Each digit of a robotic hand ends in a small cap that anchors two 0.8 mm braided lines, one for flexing and one for extending. The lines rise out of the digit's flat end 6 mm apart, and the cap rests on that end, which measures from 11.5 x 11.5 mm on the little finger to 19 x 16 mm on the thumb; one cap has to suit all five. It must hold up to 92 N on a line, let a student set either line's tension again and again without tools, and present no sharp edge to what the hand grips. Five go on a hand, so 100 are made a year.

Braided line holds well by friction round corners and can be undone again, so the cap needs no clamp or screw. Each line has a row of three 2.2 mm holes at 5 mm spacing. It comes up the middle one, is woven through the two outer eyes, drawn taut by its tail and hitched. The bridges it wraps are 2.8 mm wide and 3.9 mm thick. Shallow grooves on both faces let the line lie below the surface, so the cap still sits flat.

The rows are 6 mm apart, as the lines are. At 18 x 15 mm the cap covers the small fingertips and sits well on the thumb. It is 6.5 mm thick, with large corner radii, rounded and bevelled edges, and a shallow waist in the long sides.

It is printed solid in PLA, upside down, in 0.1 mm layers, because the small bridges take the whole pull.

CAD program (FreeCAD, mm):

```python
"""Finger cap. The line stop and adjuster, which only the lines hold: each comes up its own hole, is woven through two eyes, drawn taut by its tail and hitched."""

import FreeCAD as App
import Part
from FreeCAD import Vector

CAP_W, CAP_D, CAP_T, CAP_R, CAP_EYE_X, CAP_EYE_Y = 18, 15, 6.5, 5.5, 5, 3
CAP_NOTCH_D, CAP_NOTCH = 7, 1  # the waist in its long sides

cap = Part.makeBox(CAP_W, CAP_D, CAP_T, Vector(-CAP_W / 2, -CAP_D / 2, 0))
cap = cap.makeFillet(CAP_R, [e for e in cap.Edges if abs(e.CenterOfMass.z - CAP_T / 2) < 0.01])
cap = cap.makeFillet(2, [e for e in cap.Edges if e.CenterOfMass.z < 0.01])
cap = cap.makeChamfer(1.3, [e for e in cap.Edges if e.CenterOfMass.z > CAP_T - 0.01])

notch_y = (CAP_D + CAP_NOTCH_D) / 2 - CAP_NOTCH
for y in (-notch_y, notch_y):
    cap = cap.cut(Part.makeCylinder(CAP_NOTCH_D / 2, CAP_T + 2, Vector(0, y, -1)))

for y in (-CAP_EYE_Y, CAP_EYE_Y):
    for z0, z1 in ((0, 1.2), (CAP_T - 1.4, CAP_T)):  # the line lies in these from eye to eye
        cap = cap.cut(Part.makeBox(2 * CAP_EYE_X, 2, z1 - z0, Vector(-CAP_EYE_X, y - 1, z0)))
    for x in (-CAP_EYE_X, 0, CAP_EYE_X):
        cap = cap.cut(Part.makeCylinder(2.2 / 2, CAP_T, Vector(x, y, 0)))

result = cap.removeSplitter()
Part.show(result)
```
